- Sits between the bracket plate and the gun clamp of a robot's riveting head, and carries the camera that checks the rivet.
- Datum: centre of the robot's flange, z up, x toward the gun.
- Plate face at x = 32, clamp face at x = 42. The clamp reaches from z = −98 to −128 and y = ±26.
- Four M5 screws pass through from plate to clamp, at y = ±14, z = −105 and −121.
- Camera arm: turns against a face at y = 32, on an M4 screw at x = 37, z = −163. A second M4, 12 mm above, locks its angle. Both need about 8 mm of thread.
- Camera, light and arm weigh under 0.2 kg, about 85 mm from the pivot.
- Two M4 hose clips at z = −159, y = −7 and 17.
- The gun's barrel begins at x = 51 below the clamp.
- One a robot, 400 a year.

Plate and clamp are 10 mm apart, and the camera's pivot lies well below both. One 10 mm plate that fills the gap and hangs down to z = −170 does both jobs. It is milled from 6061, since it needs threads in its edge.

The four M5 screws pass through 5.5 mm holes and squeeze the part between its neighbours, so the head's weight goes through it as pressure and friction.

Below z = −144 an ear reaches out to y = 32, where the camera arm turns. It is 26 mm high, which puts both M4 threads 7 mm from its ends. They are 9.4 deep, with 3 mm of metal on each side. The 0.2 kg at 85 mm makes only 0.17 N m, so two screws hold it easily.

The hose clips get two plain 4.5 mm holes. The gun's barrel stays 9 mm clear of the front face.

CAD program (build123d, mm):

```python
"""Adapter."""

import math
from dataclasses import dataclass
from build123d import *

PITCH = {3: 0.5, 4: 0.7, 5: 0.8, 6: 1, 8: 1.25, 10: 1.5}
CLEARANCE = {3: 3.4, 4: 4.5, 5: 5.5, 6: 6.6, 8: 9, 10: 12}
COUNTERBORE = {3: 6.5, 4: 8, 5: 10, 10: 22}
TOOL_PLATE_X = 22
TOOL_PLATE_T = 10
ADAPTER_END, ADAPTER_EAR_Y, ADAPTER_EAR_Z = -170, 32, -144
CLAMP_X = 42
CLAMP_Y = 26
CLAMP_TOP = -98
CLAMP_H = 30
SENSOR_PIVOT_Z = -163
SENSOR_DROOP = 51
SENSOR_SLOT_R = 12
CUT = Mode.SUBTRACT
WAYS = {"+X": (1, 0, 0), "-X": (-1, 0, 0), "+Y": (0, 1, 0), "-Y": (0, -1, 0), "+Z": (0, 0, 1), "-Z": (0, 0, -1)}
LEFT = 1


def on(way, x=0, y=0, z=0):
    """A work plane through a point, looking along an axis."""
    return Plane((x, y, z), x_dir=(0, 1, 0) if way[1] == "X" else (1, 0, 0), z_dir=WAYS[way])


def flank(side, y, x=0, z=0):
    """A work plane that looks out of the left or right side."""
    return on("+Y" if side == LEFT else "-Y", x, side * y, z)


def leaning(x, z, lean):
    """A work plane that looks to the rear and upward."""
    back, up = polar(1, lean)
    return Plane((x, 0, z), x_dir=(0, -1, 0), z_dir=(-back, 0, up))


def polar(r, angle, x=0, y=0):
    return x + r * math.cos(math.radians(angle)), y + r * math.sin(math.radians(angle))


def corners(w, h, x=0, y=0):
    return tuple((x + i * w / 2, y + j * h / 2) for i, j in ((-1, -1), (1, -1), (1, 1), (-1, 1)))


def shape(points):
    """A face inside points (x, y), or (x, y, radius) where the corner is round."""
    with BuildSketch() as sketch:
        with BuildLine():
            Polyline(*(p[:2] for p in points), close=True)
        make_face()
        for x, y, radius in (p for p in points if len(p) == 3):
            fillet(sketch.vertices().sort_by_distance((x, y, 0))[0], radius)
    return sketch.face()


def pad(faces, low, high, at=Plane.XY, taper=0, mode=Mode.ADD):
    """Extrudes a sketch from one height over a work plane to another."""
    with BuildSketch(at.offset(low)) as sketch:
        add(faces)
    extrude(sketch.sketch, amount=high - low, taper=taper, mode=mode)


def turn(profile, at=Plane.XY, mode=Mode.ADD):
    """Revolves a profile of (radius, height) about a work plane's normal."""
    with BuildSketch(Plane(at.origin, at.x_dir, -at.y_dir)) as sketch:
        add(shape(profile) if isinstance(profile, (list, tuple)) else profile)
    revolve(sketch.sketch, Axis(at.origin, at.z_dir), mode=mode)


@dataclass(frozen=True)
class Holes:
    """Holes into a face; kind: drill, tap, ream or spot-face. above: metal that stands over the face; sink: a counterbore through it."""
    name: str
    face: Plane
    points: tuple
    d: float
    depth: float
    kind: str = "drill"
    through: bool = True
    above: float = 0
    sink: float = 0
    fine: float = 0

    @property
    def pitch(self):
        return self.fine or PITCH[self.d]

    @property
    def drill(self):
        return round(self.d - 0.2, 1) if self.kind == "ream" else round(self.d - self.pitch if self.kind == "tap" else self.d, 2)

    @property
    def drill_depth(self):
        return self.depth + (0.15 if self.through else 2.5 * self.pitch if self.kind == "tap" else 1 * (self.kind == "ream"))

    def room(self):
        top, r, core, deep = self.above + 0.01, self.d / 2, self.drill / 2, -self.drill_depth
        mouth = [(self.sink / 2, top), (self.sink / 2, 0), (r, 0)] if self.sink else [(r, top)]
        step = [(r, -self.depth), (core, -self.depth)] if core < r else []
        end = [(r, deep), (0, deep)] if self.through or self.kind == "spot-face" else [*step, (core, deep), (0, deep - core * math.tan(math.radians(20)))]
        with BuildPart() as hole:
            turn([(0, top), *mouth, *end])
        return [self.face * Pos(*p) * hole.solid() for p in self.points]

    def threads(self):
        return [dict(thread(self.d, self.face.from_local_coords(p), self.face.from_local_coords((*p, -self.depth)), self.pitch)) for p in self.points]


@dataclass(frozen=True)
class Screws:
    """A screwed joint: the heads bear on the face, and the thread begins one grip under it."""
    standard: str
    d: int
    length: int
    face: Plane
    points: tuple
    grip: float

    @property
    def bought(self):
        return f"{self.standard} M{self.d}x{self.length}"

    def clear(self, face=None, above=0, depth=None):
        return Holes(f"for M{self.d} screws", face or self.face, self.points, CLEARANCE[self.d], depth or self.grip, above=above, sink=COUNTERBORE[self.d] if above else 0)

    def tapped(self, face=None, through=0):
        depth = through or round(self.length - self.grip + 2 * PITCH[self.d], 1)
        return Holes(f"for M{self.d} screws", face or self.face.offset(-self.grip), self.points, self.d, depth, "tap", bool(through))


def thread(d, start, end, pitch=None, male=False):
    return {"male": male, "d": d, "pitch": pitch or PITCH[d], "from": list(start), "to": list(end)}


def machine(features):
    add([room for feature in features for room in feature.room()], mode=CUT)


CAP = "ISO4762"
PLATE_FACE = TOOL_PLATE_X + TOOL_PLATE_T
CLAMP_Z = CLAMP_TOP - CLAMP_H / 2
ADAPTER_SCREWS = Screws(CAP, 5, 25, leaning(TOOL_PLATE_X + 5, CLAMP_Z, 0), corners(28, 16), CLAMP_X - TOOL_PLATE_X - 5)
SENSOR_LINK_T = 4
SENSOR_LINK = Plane(flank(LEFT, ADAPTER_EAR_Y, (PLATE_FACE + CLAMP_X) / 2, SENSOR_PIVOT_Z).location * Rot(0, 0, 180 - SENSOR_DROOP))
SLOT_ANGLE = 90 + SENSOR_DROOP
PIVOT_SCREWS = Screws(CAP, 4, 12, on("+Z", z=SENSOR_LINK_T), ((0, 0), polar(SENSOR_SLOT_R, SLOT_ANGLE)), SENSOR_LINK_T)


def within(outer, inner):
    """A work plane that is given on another one."""
    return Plane(outer.location * inner.location)


def under(outer, screws, through=0):
    """The tapped holes for screws whose piece lies on a work plane."""
    return screws.tapped(within(outer, screws.face).offset(-screws.grip), through)


ADAPTER_CUTS = (ADAPTER_SCREWS.clear(on("+X", CLAMP_X, 0, CLAMP_Z), depth=CLAMP_X - PLATE_FACE), under(SENSOR_LINK, PIVOT_SCREWS),
                Holes("for hose clips", on("+X", CLAMP_X, 0, ADAPTER_END + 11), ((-7, 0), (17, 0)), CLEARANCE[4], CLAMP_X - PLATE_FACE))


@dataclass(frozen=True)
class Prism:
    """A piece of one outline, between two heights over a work plane."""
    outline: Face
    low: float
    high: float
    at: Plane


STEP_Z = -116  # below this the adapter widens on the left, toward +y
ADAPTER = Prism(shape([(-CLAMP_Y, ADAPTER_END, 3), (ADAPTER_EAR_Y, ADAPTER_END), (ADAPTER_EAR_Y, ADAPTER_EAR_Z), (CLAMP_Y, ADAPTER_EAR_Z, 5.5),
                       (CLAMP_Y, STEP_Z - 5), (CLAMP_Y - 3, STEP_Z, 7), (CLAMP_Y - 3, CLAMP_TOP), (-CLAMP_Y, CLAMP_TOP)]), PLATE_FACE, CLAMP_X, Plane.YZ)
prism = ADAPTER
features = ADAPTER_CUTS

with BuildPart() as piece:
    pad(prism.outline, prism.low, prism.high, prism.at)
    machine(features)

result = piece.part
```
